Design the roof of a truck's lead-acid battery bay, which also carries the steering column. x runs from the backrest's rear face, y from the middle. The roof lies on pillars from x 648 and on a bulkhead at x 934 to 942, and runs on to about x 1,045 between side plates whose inner faces are at y ±394. Over the bay it may reach y ±400. No gas may pass upward, as switches sit above. Two column stands, at y ±72 to ±80 and x 870 to 946, bring in up to 410 Nm together. Door hinges hang below on M5 screws at x 784 and 854, y ±361. Cover screws of 6.3 pass up at x 700 and 900, y ±295, and x 1,005, y ±305. Each of the 1,200 trucks a year has one.

Gas rules the shape: the roof is one unbroken plate, with no way through for cables. Its only holes are four tapped M5 for the hinges and six of 7 mm for the cover's screws.

The plate is S355 of 5 mm. The column stands' front ends lie over the bulkhead, which takes their push; how far the plate gives where their rear ends pull it up is to be tested. Five millimetres also gives the M5 hinge screws a full diameter of thread.

The outline steps once. Over the bay it is 794 wide, to cover the battery's ends; ahead of x 933 it narrows to 788, to lie between the side plates. A short slant joins the two widths. Laser cutting makes outline and holes in one run, and the plate is then welded down and coated with the chassis.

The model, in CadQuery:

```python
"""Console plate. The bay's roof has no opening, and the lid's rim lies on its edges; the battery's gas leaves by the gaps round the doors."""

import cadquery as cq

SIDES = (-1, 1)
HALF, SKIN = 400, 6
INSIDE = HALF - SKIN
PILLAR_X = 648
BULKHEAD_X = 934
CONSOLE_T = 5
CONSOLE_FRONT = 1045
LID_BOSSES, FRONT_BOSSES = [(x, s * 295) for x in (700, 900) for s in SIDES], [(1005, s * 305) for s in SIDES]
PANEL_X = (710, 928)
DOOR_AXIS = (395, 1062)
DOOR_SCREWS = [(34, s * 35) for s in SIDES]

DOOR_HOLES = [(sum(PANEL_X) / 2 + along, s * (DOOR_AXIS[0] - inside)) for s in SIDES for inside, along in DOOR_SCREWS]

half = [(PILLAR_X, HALF - 3), (BULKHEAD_X - 4, HALF - 3), (BULKHEAD_X - 1, INSIDE), (CONSOLE_FRONT, INSIDE)]

result = (
    cq.Workplane("XY")
    .polyline([(x, -y) for x, y in half] + half[::-1])
    .close()
    .extrude(CONSOLE_T)
    .edges("|Z and <X")
    .fillet(10)
    .faces(">Z")
    .workplane(origin=(0, 0, 0))
    .pushPoints(DOOR_HOLES)
    .hole(5)
    .pushPoints(LID_BOSSES + FRONT_BOSSES)
    .hole(7)
)
```
